Technicians set either end of a slide's stroke with this screw, by up to 5 mm, using a 4 mm hexagon key and a thin M8x1 nut, 4 mm thick. Measured from the end that faces the table, at full stroke its M8x1 thread sits in an aluminium holder up to 9 mm back, with the nut behind that. The same end holds a soft tip with a 6.5 mm head, whose 4.2 mm stem goes 3.8 mm in and has a 4.7 mm barb beginning 2.6 mm down; blows reach 460 N, the air is dry, and 3,000 are needed a year.

This is a fully threaded stud, turned from free-cutting steel and nickel plated for handling. The 1 mm pitch makes setting easy: one turn is one millimetre.

Holder and nut take up 13 mm and the adjustment another 5. At 28.5 mm long, the screw still stands about 10 mm outside the nut when fully in, enough for fingers.

The tip's hole is 4 mm wide and 3.8 deep with a flat floor, so the stem stands on metal and the barb does not carry the blow. An undercut 4.8 mm across lets the barb open. Between the undercut and the thread's 6.8 mm root about 18 mm² remains; even if all the load passed there, 460 / 18 = 26 MPa.

The other end has a broached hexagon 4 mm deep. Its round pilot goes 5 mm down to leave room for the chips. Both ends are chamfered to start the thread and the nut.

The model, in build123d:

```python
"""Stop screw. The tip's end lies on z = 0, the key's end at -z."""

import math
from build123d import *

PLAY = 0.05  # in a slip fit
BARB, BARB_L, BARB_ROOM = 0.35, 1.2, 0.1  # its barb stands so far over the hole's edge
LEAD = 0.3
POINT = 140  # drill point angle
TIP_T = 3
TIP_STEM_D = 4
TIP_GRIP = 2.5
TIP_HOLE = TIP_GRIP + BARB_ROOM + BARB_L  # the stem stands on the hole's flat floor
STOP_D = 8
STOP_L = 31.5 - TIP_T
STOP_CHAMFER, STOP_SOCKET, STOP_SOCKET_DEPTH = 0.7, 4 + PLAY, 4  # for a 4 mm hexagon key
SOCKET_PILOT, SOCKET_PILOT_DEPTH, SOCKET_LEAD = 4.15, 5, 0.4
UNDER = (Align.CENTER, Align.CENTER, Align.MAX)
UP = (0, 0, 1)
DOWN = (0, 0, -1)


def facing(way, points):
    """Places for holes in a face that looks that way."""
    return Locations(*[Plane(p, z_dir=way).location for p in points])


def point_length(d):
    return d / 2 / math.tan(math.radians(POINT / 2))


def hole(d, depth, lead=0.0, pointed=False):
    Cylinder(d / 2, depth, align=UNDER, mode=Mode.SUBTRACT)
    if lead:
        Cone(d / 2, d / 2 + lead, lead, align=UNDER, mode=Mode.SUBTRACT)
    if pointed:
        with Locations((0, 0, -depth)):
            Cone(0, d / 2, point_length(d), align=UNDER, mode=Mode.SUBTRACT)


def half_section(*points):
    """The outline (radius, z) of a round piece."""
    with BuildSketch(Plane.XZ) as outline:
        Polygon(*points, align=None)
    return outline.sketch


def groove(inner, outer, z, width):
    return half_section((inner / 2, z), (outer / 2, z), (outer / 2, z + width), (inner / 2, z + width))


def barb_room(d):
    """The diameter of the groove that takes the barb of a plug in that hole."""
    return d + 2 * BARB + BARB_ROOM


def hexagon(across, z):
    with BuildSketch(Plane.XY.offset(z)) as key:
        RegularPolygon(across / 2, 6, major_radius=False)
    return key.sketch


with BuildPart() as screw:
    Cylinder(STOP_D / 2, STOP_L, align=UNDER)
    chamfer(screw.edges().filter_by(GeomType.CIRCLE), STOP_CHAMFER)
    with facing(UP, [(0, 0, 0)]):
        hole(TIP_STEM_D, TIP_HOLE, LEAD)
    revolve(groove(0, barb_room(TIP_STEM_D), -TIP_HOLE, TIP_HOLE - TIP_GRIP), Axis.Z, mode=Mode.SUBTRACT)
    with facing(DOWN, [(0, 0, -STOP_L)]):
        hole(SOCKET_PILOT, SOCKET_PILOT_DEPTH, SOCKET_LEAD, pointed=True)  # pilot and chip room of the broach
    extrude(hexagon(STOP_SOCKET, -STOP_L), STOP_SOCKET_DEPTH, mode=Mode.SUBTRACT)

result = screw.part
```
